The front end of a linear module on a bench robot is open and needs closing. Behind the opening lies the ball nut's grease point, so fitters take this part off at each service.

Sizes are from the middle of the module's underside, which stands on a base plate:
- the body is 120 mm wide, with side walls up to 52 mm that then bevel inward;
- a crowned cover lies above it, 106 mm wide, 67 mm high at its edges and 71 mm in the middle;
- M3 threads in the end block: 53.5 mm either side at 22.5 mm height, and 26 mm either side at 8 mm;
- M3 threads in the cover: 33.5 mm either side at 66 mm.

It carries no load beyond a knock. Operators' hands pass it, so nothing may catch a sleeve. It may stand out 10 mm. Dry room, 100 a year.

This is a flat lid, so sheet is enough. I laser-cut it from 4 mm 5052 aluminium, then drill and countersink the holes in a jig and chamfer the edge of the outer face. Milling the outline from plate would add work and no function.

The outline joins the two shapes behind it: the body's walls with their bevel, and the cover's crown. It therefore also closes the ends of the side slots between body and cover. The corners at the foot and at the top of the walls are rounded to 3 mm for the hands that pass. The two upper corners, at the cover's edges, and the two at the top of the bevels, 55 mm either side at 57 mm height, are rounded to 1 mm, and the outer face has a 0.5 mm chamfer all round. Left sharp, they could catch a sleeve or scratch a hand. The two inner corners, where the bevels' tops meet the cover's sides, have the same 1 mm radius, so that the chamfer runs on through them.

The lower edge lies 0.5 mm above the module's underside. Level with it, the lid would have no gap to the base plate: cut only 0.2 mm too low, it would stand on the plate and hold the holes off their threads. The gap bares only the end of the body's floor, which is 5 mm thick, so the front stays closed.

Six countersunk M3 screws hold it, four into the end block and two into the cover. The countersinks are 1.7 mm deep, which leaves 2.3 mm of sheet below them and no head standing out. With those six screws out, the grease point is open.

The model, in FreeCAD:

```python
"""X end cap, drawn lying on its inner face: x runs across the module, y up from its underside, z out of its front end."""

import math
import FreeCAD as App
import Part
from FreeCAD import Vector

CLEARANCE = {2: 2.4, 3: 3.4, 4: 4.5, 5: 5.5, 6: 6.6}  # ISO 273 medium
COUNTERSINK = 2.24  # ISO 10642 head, in diameters
END_PLATE_T = 4


class XM:
    half = 60
    height = 71
    shoulder = 52


X_BODY = [(57, 0), (60, 3)]
X_COVER_HALF = 53
X_COVER_FLAT = 25
X_COVER_EDGE = 67
X_COVER_PORT = (33.5, 66)
X_CAP_SCREWS, X_CAP_CORNER = [(53.5, 22.5), (26, 8)], 3
X_CAP_ROUND, X_CAP_EDGE = 1, 0.5  # upper corners, and the outer face's chamfer: nothing may catch a sleeve
X_CAP_GAP = 0.5  # keeps the lid off the base plate


def both(half):
    """A section or hole pattern from its right half."""
    return list(half) + [(-y, z) for y, z in reversed(half)]


def countersunk(shape, m, depth, x, y, z):
    d = CLEARANCE[m]
    lead_in = (COUNTERSINK * m - d) / 2
    shape = shape.cut(Part.makeCylinder(d / 2, depth, Vector(x, y, z - depth)))
    return shape.cut(Part.makeCone(d / 2, d / 2 + lead_in, lead_in, Vector(x, y, z - lead_in)))


def corners_at(shape, points):
    """The upright edges that stand on the given corners."""
    return [e for e in shape.Edges
            if any(math.dist((e.CenterOfMass.x, e.CenterOfMass.y), p) < 0.01 for p in points)]


def crown_arc(side):
    """The crown's arc on one side, tangent to its flat top."""
    run, drop = X_COVER_HALF - X_COVER_FLAT, XM.height - X_COVER_EDGE
    radius = (run ** 2 + drop ** 2) / (2 * drop)
    turn = math.asin(run / radius) / 2
    return Part.Arc(
        Vector(side * X_COVER_HALF, X_COVER_EDGE, 0),
        Vector(side * (X_COVER_FLAT + radius * math.sin(turn)), XM.height - radius * (1 - math.cos(turn)), 0),
        Vector(side * X_COVER_FLAT, XM.height, 0)).toShape()


foot = (X_BODY[0][0] + X_CAP_GAP, X_CAP_GAP)  # the body's lower edge slopes at 45 degrees
bevel_top = (XM.half - 5, XM.shoulder + 5)
lower = [foot, X_BODY[1], (XM.half, XM.shoulder)]
upper = [bevel_top, (X_COVER_HALF, bevel_top[1]), (X_COVER_HALF, X_COVER_EDGE)]

right = [Vector(x, y, 0) for x, y in lower + upper]
left = [Vector(-p.x, p.y, 0) for p in reversed(right)]
edges = [Part.LineSegment(a, b).toShape() for a, b in zip(right, right[1:])]
edges.append(crown_arc(1))
edges.append(Part.LineSegment(Vector(X_COVER_FLAT, XM.height, 0), Vector(-X_COVER_FLAT, XM.height, 0)).toShape())
edges.append(crown_arc(-1))
edges += [Part.LineSegment(a, b).toShape() for a, b in zip(left, left[1:] + right[:1])]
face = Part.Face(Part.Wire(edges))

cap = face.extrude(Vector(0, 0, END_PLATE_T))
cap = cap.makeFillet(X_CAP_CORNER, corners_at(cap, both(lower)))
cap = cap.makeFillet(X_CAP_ROUND, corners_at(cap, both(upper)))
cap = cap.makeChamfer(X_CAP_EDGE, [e for e in cap.Edges if e.CenterOfMass.z > END_PLATE_T - 0.01])
for x, y in both([*X_CAP_SCREWS, X_COVER_PORT]):
    cap = countersunk(cap, 3, END_PLATE_T, x, y, END_PLATE_T)

result = cap
Part.show(result)
```
